This part stands across a hole up to 60 mm wide and gives a hand depth gauge its reference face, at 45 HRC or harder. Taking that face and the back of the gauge's beam as datums, it holds a 16 × 4 mm beam, its back edges chamfered 0.3 mm and its front 0.7 mm narrowed to 14.2 mm, ending 0.5 mm behind the face, fixed by retaining compound and two 2 mm pins entering from the back, 8.5 mm behind the face and 4.5 mm either side of centre, and it retains a 3.2 mm wide rod sliding in the beam's back, 0.1 mm below its surface. A slider with a 2 mm plate behind the beam must stop 19.3 mm from the face under 100 N, while its housing passes over at 6.3 mm above the beam's back, with side walls beyond 13 mm from centre that reach lower from 14.5 mm behind the face; from 18 mm behind it, a crossbar comes down to 5.2 mm above the beam's back, and a 12.4 mm wide felt wiper under the bar runs on the beam; the case allows 90 mm of width, and 4,000 are made a year.

A 77.5 mm face leaves 8.75 mm of landing on each side of a 60 mm opening. Stainless 420 can be hardened and ground there.

The beam needs a closed mortise, drawn as 16.04 × 4.04 mm with 0.3 mm corners. That is awkward to mill through 19.3 mm of metal, so the base is investment cast with the mortise cored, then broached. Corners of 0.5 mm would foul the beam's chamfered back edges by about 0.01 mm, and the beam would not go in; at 0.3 mm it keeps its 0.02 mm of play a side. The wall behind the beam is about 3 mm thick and closes the rod's groove.

The front stands 6 mm above the beam's back, leaving 0.3 mm under the passing housing. Behind the wings the body narrows to an 18.2 mm neck, inside the housing's lower side walls.

Two lugs, 1.8 mm long and 2.6 mm wide, stop the slider at 19.3 mm. Their tops, at 4.9 mm, pass 0.3 mm under the crossbar, and the wiper runs between them. On the slider's 2 mm plate the lugs share 100 N over 2 × 2.6 × 2 = 10.4 mm², about 10 MPa. The measuring face is ground last, with the beam pinned in.

The part in FreeCAD (millimetres):

```python
"""Base."""

import FreeCAD as App
import Part
from FreeCAD import Vector

BEAM_W = 16
BEAM_T = 4
BASE_L, BASE_H = 77.5, 17.5
TIP_H, TIP_R, ROOT_H, ROOT_W, ROOT_R, NECK_W = 9.7, 5, 14.6, 20.6, 3, 18.2
LUG_L, LUG_W, BASE_EDGE = 1.8, 2.6, 0.4
BASE_TOP, BASE_BACK, LUG_TOP = 6, -3, 4.9  # the lugs stop the slider
SEAT_W, SEAT_T, SEAT_R = BEAM_W + 0.04, BEAM_T + 0.04, 0.3  # the mortise for the beam; its corners clear the chamfers
PIN_HOLES = [(-8.5, -4.5), (-8.5, 4.5)]  # pins fix the base before its face is ground
PIN_D = 2


def base_body(stock=0):
    """The base's outer form, with stock on the measuring face, front and back."""
    back = BASE_BACK - stock
    side = [(stock, BASE_L / 2), (-TIP_H, BASE_L / 2), (-ROOT_H, ROOT_W / 2), (-BASE_H, NECK_W / 2)]
    outline = side + [(x, -y) for x, y in reversed(side)]
    wire = Part.makePolygon([Vector(x, y, back) for x, y in outline + outline[:1]])
    body = Part.Face(wire).extrude(Vector(0, 0, BASE_TOP - BASE_BACK + 2 * stock))
    for height, radius in ((TIP_H, TIP_R), (ROOT_H, ROOT_R)):
        corners = [e for e in body.Edges if all(abs(v.X + height) < 0.01 for v in e.Vertexes)]
        body = body.makeFillet(radius, corners)
    top = max(body.Faces, key=lambda f: f.CenterOfMass.z)
    rim = [e for e in top.Edges if abs(e.Vertexes[0].X - e.Vertexes[-1].X) > 0.01]
    body = body.makeChamfer(BASE_EDGE + stock, rim)
    lugs = [
        Part.makeBox(LUG_L, LUG_W, LUG_TOP - back, Vector(-BASE_H - LUG_L, y, back))
        for y in (-NECK_W / 2, NECK_W / 2 - LUG_W)
    ]
    return body.multiFuse(lugs).removeSplitter()


# its back wall closes the rod's groove
seat = Part.makeBox(
    BASE_H + LUG_L, SEAT_W, SEAT_T, Vector(-BASE_H - LUG_L, -SEAT_W / 2, (BEAM_T - SEAT_T) / 2)
)
seat = seat.makeFillet(SEAT_R, [e for e in seat.Edges if abs(e.tangentAt(e.FirstParameter).x) > 0.99])
pins = [Part.makeCylinder(PIN_D / 2, -BASE_BACK, Vector(x, y, BASE_BACK)) for x, y in PIN_HOLES]

result = base_body().cut(seat).cut(pins).removeSplitter()
Part.show(result)
```
